Each of a microscope's two eyepiece tubes has a fixed and a swinging half. Design the fixed one, 500 a year. It takes two parallel beams, 22 mm apart, and sends them up to the hinge.

Datum: the port's face, x outward along the beams, z up. The port ring has a 44 mm bore, 10 long; an M4 screw from above at x = 5 must fix the angle. Two 16 mm lenses sit at x = 26. The hinge lies across at x = 52, z = 25. The swinging half is a fork, 56.6 wide inside, with 38.4 mm radius of room and two 6 mm pins. It tilts from 10° down to 60° up and must stay where it is left.

A fixed mirror, 18 x 39 x 2, goes at x = 61, z = 0, leaning 35°. A moving one, on a carrier 46.4 wide, pivots on a 4 mm pin at x = 43.7, z = 28.4. The fork's 4 mm pin drives it, on a 9 mm circle round the hinge: with the tube level it stands at x = 58.1, z = 18.4, on the +y side. Keep dust out.

The mirrors need a deep pocket in a small body, which suits an investment casting in A356. Spigot, light paths and lens seats are then milled in one set-up, so the beams stay true to the port.

A drum of 38 mm radius and 56 mm width surrounds the hinge and fits the fork with 0.3 mm on each side. The pocket in it is 47 mm wide, which leaves 4.5 mm cheeks. Its front wall carries the fixed mirror, and a window lets the beams out over the whole tilt.

The lenses go in from the spigot's end, into 16.1 mm seats against a ledge, where the bore narrows to 14 mm. A shallow hole on top of the spigot takes the port's screw.

A curved slot in one cheek lets the drive pin through, and its ends stop the tilt. Each flank has a groove 1.7 mm deep for an O-ring, which brakes the hinge and seals its pins and the slot. The rings don't close the window, which opens at the drum's rim: the fork covers it at every tilt, 0.4 mm off the drum. That keeps out lint and falling dust, but it isn't a seal.

CAD program (build123d, mm):

```python
"""Binocular body. The fixed half of a tube, with the tube lenses and the mirrors."""

import math
from functools import cache
from build123d import *

TUBE_SIDE, TUBE_HINGE, TUBE_TILT = [(10, -30, 0), (40, -30, 12), (45, -10, 0), (30, 34, 0), (10, 34, 0)], (52, 25), (-10, 60)  # the fixed half of a binocular tube; its hinge; how far it inclines
TUBE_DRUM = (38, 28)
STEREO_BASE = 22
Y = Vector(0, 1, 0)
Z = Vector(0, 0, 1)
CUT = Mode.SUBTRACT


def level(z):
    return Plane.XY.offset(z)


def side(y):
    """The plane at y, with u = x and v = z."""
    return Plane.XZ.offset(-y)


def polar(r, angle):
    return r * math.cos(math.radians(angle)), r * math.sin(math.radians(angle))


def outline(corners, plane=Plane.XY, inset=0.0):
    """A polygon with rounded corners, drawn in by inset."""
    spots = [Vector(c[0], c[1]) for c in corners]
    hand = math.copysign(1, sum(a.cross(b).Z for a, b in zip(spots, spots[1:] + spots[:1])))
    bends = []
    for k, corner in enumerate(corners):
        come, go = (spots[k] - spots[k - 1]).normalized(), (spots[(k + 1) % len(spots)] - spots[k]).normalized()
        turn = math.atan2(come.cross(go).Z, come.dot(go))
        inward = Z.cross(come + go).normalized() * hand
        spot = spots[k] + inward * (inset / math.cos(turn / 2))
        r = corner[2] if len(corner) > 2 else 0
        r = r and max(r - inset * hand * math.copysign(1, turn), 1.0)
        reach, sag = r * math.tan(abs(turn) / 2), r / math.cos(turn / 2) - r
        bends.append((spot - come * reach, spot + inward * (sag * hand * math.copysign(1, turn)), spot + go * reach))
    edges = []
    for (a, middle, b), following in zip(bends, bends[1:] + bends[:1]):
        if (a - b).length > 1e-6:
            edges.append(Edge.make_three_point_arc(a, middle, b))
        if (b - following[0]).length > 1e-6:
            edges.append(Edge.make_line(b, following[0]))
    return plane * Face(Wire(edges))


def stack(*faces, smooth=False):
    """The solid through a row of sections."""
    return Solid.make_loft([face.outer_wire() for face in faces], ruled=not smooth)


def slab(corners, plane, a, b, inset=0.0, draft=0.0):
    """An outline drawn from plane(a) to plane(b), narrowing by the draft."""
    first = outline(corners, plane(a), inset)
    if draft:
        return stack(first, outline(corners, plane(b), inset + abs(b - a) * math.tan(math.radians(draft))))
    return Solid.extrude(first, plane(b).origin - plane(a).origin)


def block(x, y, z):
    """A box between pairs of coordinates."""
    return Solid.make_box(abs(x[1] - x[0]), abs(y[1] - y[0]), abs(z[1] - z[0]), Plane((min(x), min(y), min(z))))


def rod(d, a, b, end_d=None):
    """A round bar, or a cone, from point a to point b."""
    way = Vector(b) - Vector(a)
    start = Plane(origin=a, z_dir=way)
    return Solid.make_cone(d / 2, end_d / 2, way.length, start) if end_d else Solid.make_cylinder(d / 2, way.length, start)


def turned(profile):
    """The solid of revolution about z of corners (radius, z)."""
    return Solid.revolve(outline(profile, Plane.XZ), 360, Axis.Z)


def tube(inner, outer, z0, z1):
    return turned([(inner / 2, z0), (outer / 2, z0), (outer / 2, z1), (inner / 2, z1)])


def upright(d, x, y, z0, z1, end_d=None):
    return rod(d, (x, y, z0), (x, y, z1), end_d)


def crosswise(d, x, z, y0, y1, end_d=None):
    return rod(d, (x, y0, z), (x, y1, z), end_d)


def arc_slot(r, width, start, end, z0, z1):
    """A round-ended slot about z, between the angles of its ends' centres."""
    with BuildPart() as slot:
        with BuildSketch(level(z0)):
            SlotArc(Edge.make_circle(r, start_angle=start, end_angle=end), width)
        extrude(amount=z1 - z0)
    return slot.part


def stop_slot(r, pin, start, end, z0, z1):
    """The slot, 1 wider than its pin, whose ends stop the pin at these angles."""
    short = math.degrees(0.5 / r)
    return arc_slot(r, pin + 1, start + short, end - short, z0, z1)


def at(x, y, z, way=Z):
    """A place whose z points along way, out of the work."""
    return Location(Plane(origin=(x, y, z), z_dir=way))


PITCH = {2.5: 0.45, 3: 0.5, 4: 0.7, 5: 0.8, 6: 1, 8: 1.25, 10: 1.5, 12: 1.75, 16: 2}
CLEARANCE = {2.9: 3.4, 3: 3.4, 4: 4.5, 5: 5.5, 5.5: 6.6, 6: 6.6, 8: 9, 10: 11, 12: 13.5}
CAP_HEAD = {3: (5.5, 2.5), 4: (7, 3), 5: (8.5, 4), 6: (10, 5), 8: (13, 6), 10: (16, 8), 12: (18, 10)}  # diameter, key
CAP, SUNK, BUTTON, GRUB, TAPPING = "ISO4762", "ISO10642", "ISO7380", "ISO4026", "TAPPING"


@cache
def make_screw(kind, m, length):
    r = m / 2
    head = {CAP: lambda: [(r, 0), (CAP_HEAD[m][0] / 2, 0), (CAP_HEAD[m][0] / 2, m), (0, m)], SUNK: lambda: [(r, -0.62 * m), (1.12 * m, 0), (0, 0)],
            BUTTON: lambda: [(r, 0), (0.95 * m, 0), (0.95 * m, 0.1 * m), (0.45 * m, 0.55 * m), (0, 0.55 * m)], GRUB: lambda: [(r, 0), (0, 0)],
            TAPPING: lambda: [(r, 0), (0.95 * m, 0), (0.95 * m, 0.5 * m), (0.6 * m, 0.8 * m), (0, 0.8 * m)]}[kind]()
    with BuildPart() as screw:
        add(turned([(0, -length), (0.4 * m, -length), (r, 0.1 * m - length), *head]))
        with BuildSketch(level(head[-1][1])):
            RegularPolygon(CAP_HEAD[m][1] / 2 if kind == CAP else 0.28 * m, 6, major_radius=False)
        extrude(amount=-0.45 * m, mode=CUT)
    return screw.part


def drilled(place, d, depth):
    """A hole that ends in the drill's point."""
    return place * turned([(0, 0), (d / 2, 0), (d / 2, -depth), (0, -depth - 0.3 * d)])


def threaded(place, m, start, end):
    """A blind tapped hole between two depths under a place, with the drill going on below."""
    core = (m - PITCH[m]) / 2
    return place * turned([(0, -start), (m / 2, -start), (m / 2, -end), (core, -end), (core, -end - 2.5 * PITCH[m]), (0, -end - 2.5 * PITCH[m])])


def slot_hole(place, d, run, depth):
    """A hole under a place, drawn out by half of run each way."""
    with BuildPart() as slot:
        with BuildSketch(Plane(place.position, x_dir=run, z_dir=Plane(place).z_dir)):
            SlotCenterToCenter(run.length, d)
        extrude(amount=-depth)
    return slot.part


class Screws:
    """A set of like screws. grip is the thickness that they clamp; the same places give the holes and the screws.
    slots: for each screw, the way and the length by which its hole is drawn out, where a long moulding's shrinkage scatters."""

    def __init__(self, kind, m, length, grip, places, slots=None):
        self.kind, self.m, self.length, self.grip, self.places = kind, m, length, grip, places
        self.slots = slots or [Vector()] * len(places)
        self.bought = {"bought": f"{kind} {'' if kind == TAPPING else 'M'}{m}x{length}"}

    def seen_from(self, frame):
        return Screws(self.kind, self.m, self.length, self.grip, [frame * place for place in self.places])

    def holes(self, sunk=0):
        """Clearance holes, with a countersink, or a counterbore that deep."""
        r = CLEARANCE[self.m] / 2
        mouth = [(r, 0), (0, 0)]
        if self.kind == SUNK:
            mouth = [(r, r - 1.12 * self.m), (1.12 * self.m + 0.3, 0.3), (0, 0.3)]
        elif sunk:
            wide = CAP_HEAD[self.m][0] / 2 + 0.5
            mouth = [(r, 0), (wide, 0), (wide, sunk), (0, sunk)]
        hole = turned([(0, -self.grip - 0.3), (r, -self.grip - 0.3), *mouth])
        return [slot_hole(place, 2 * r, run, self.grip + 0.3) if run.length else place * hole for place, run in zip(self.places, self.slots)]

    def taps(self, through=0):
        """Tapped holes: blind, or through a wall that thick."""
        if through:
            return [place * upright(self.m, 0, 0, 0.3 - self.grip, -self.grip - through - 0.3) for place in self.places]
        return [threaded(place, self.m, self.grip - 0.3, self.length + 2 * PITCH[self.m]) for place in self.places]

    def pilots(self):
        """Core holes for screws that cut their own thread."""
        return [place * upright(round(0.8 * self.m, 1), 0, 0, -self.grip, -self.length - 2, round(0.8 * self.m, 1) - 0.025 * (self.length + 2 - self.grip)) for place in self.places]

    def threads(self, depth):
        """The tapped holes of a bought unit, as plain data."""
        return [{"male": False, "d": self.m, "pitch": PITCH[self.m], "from": list((p * Pos(0, 0, -self.grip)).position), "to": list((p * Pos(0, 0, -self.grip - depth)).position)} for p in self.places]

    def wells(self, height, t=0.0):
        """The cones of a cover that reach in to the screws' seats: t = 0 outside, t = grip the room for head and driver."""
        radii = [1.1 * self.m + self.grip - t + 0.5 + run.length / 2 for run in self.slots]
        cone = lambda r: turned([(0, t - self.grip), (r, t - self.grip, self.grip / 4 * (t == self.grip)), (r + 0.025 * height, height), (0, height)])
        return [place * cone(r) for place, r in zip(self.places, radii)]

    def placed(self, *frames):
        return [frame * place * make_screw(self.kind, self.m, self.length) for frame in frames or [Pos()] for place in self.places]


HINGE = Pos(TUBE_HINGE[0], 0, TUBE_HINGE[1])
CHANNELS = (-STEREO_BASE / 2, STEREO_BASE / 2)
PORT_GRUB = Screws(GRUB, 4, 12, 0, [at(5, 0, 32)])  # its tip stands in a hole in the tube's spigot
BEAM_D = 14
LENS_SEAT_D = 16.1
PORT_D = 44
PORT_RING = (44, 64, 10)
SPIGOT_HOLE = (PORT_GRUB.places[0] * Pos(0, 0, (PORT_D - PORT_RING[1]) / 2), 4.1, 2)
TUBE_LENS_X = 26
MIRROR_ANGLE = 35
MIRROR_ARM = 9
MIRROR_T = 2
MIRROR_PIN_D = 4
HINGE_PIN = (6, 10)
PIVOT_ANGLE = 180 - MIRROR_ANGLE + sum(TUBE_TILT) / 4
DRIVE_ANGLE = 180 - 2 * MIRROR_ANGLE - PIVOT_ANGLE
MIRROR_PIVOT, MIRROR_DRIVE = (Pos(u, 0, v) for u, v in (polar(MIRROR_ARM, a) for a in (PIVOT_ANGLE, DRIVE_ANGLE)))  # from the hinge
LEANING = Rot(0, MIRROR_ANGLE, 0)  # x stands square on both mirrors
MIRROR = HINGE * MIRROR_PIVOT * LEANING
FIXED_MIRROR, FIXED_MIRROR_L = Pos(TUBE_HINGE[0] + TUBE_HINGE[1] / math.tan(math.radians(2 * MIRROR_ANGLE)), 0, 0) * LEANING, 18
TUBE_ROOM_HALF = 23.5
TUBE_WAY_L = 55
FRICTION_RING = (31.4, 38.2, 1.7)  # the groove of an O-ring in each flank of the drum: it brakes the hinge and seals its pins and the slot
DRUM_FACES = [HINGE * at(0, s * TUBE_DRUM[1], 0, Y * s) for s in (1, -1)]


def tube_room():
    """The mirrors' pocket, whose front wall carries the fixed one, and the window that the beams sweep."""
    wall, _, middle = ((HINGE * LEANING).inverse() * FIXED_MIRROR).position
    across_room = (-TUBE_ROOM_HALF, TUBE_ROOM_HALF)
    return HINGE * (LEANING * block((-15, wall + MIRROR_T), across_room, (middle - FIXED_MIRROR_L / 2 - 0.5, 45)) + Rot(0, -TUBE_TILT[0], 0) * block((0, 45), across_room, (-8.5, 25)))


@cache
def tube_body():
    r, half = TUBE_DRUM
    with BuildPart() as body:
        add(slab(TUBE_SIDE, side, -half, half))
        fillet([e for e in body.edges() if abs((e @ 0.5).Y) > half - 0.1 and (e @ 0.5).X > 10.1 and (e @ 0.5).Z < -10], 4)
        add([crosswise(2 * r, *TUBE_HINGE, -half, half), rod(PORT_D - 0.04, (0.5, 0, 0), (10, 0, 0))])
        add([tube_room(), *[face * tube(*FRICTION_RING[:2], -FRICTION_RING[2], 0) for face in DRUM_FACES]], mode=CUT)
        add(HINGE * Rot(90, 0, 0) * stop_slot(MIRROR_ARM, MIRROR_PIN_D, *[DRIVE_ANGLE + end for end in TUBE_TILT], -half, 1 - TUBE_ROOM_HALF), mode=CUT)
    return body.part


with BuildPart() as body:
    add(tube_body())
    add([rod(d, (0, y, 0), (x, y, 0)) for y in CHANNELS for d, x in ((LENS_SEAT_D, TUBE_LENS_X), (BEAM_D, TUBE_WAY_L))] + [drilled(*SPIGOT_HOLE)], mode=CUT)
    add([HINGE * crosswise(HINGE_PIN[0] + 0.03, 0, 0, -30, 30), MIRROR * crosswise(MIRROR_PIN_D - 0.02, 0, 0, -30, 30)], mode=CUT)

result = body.part
```
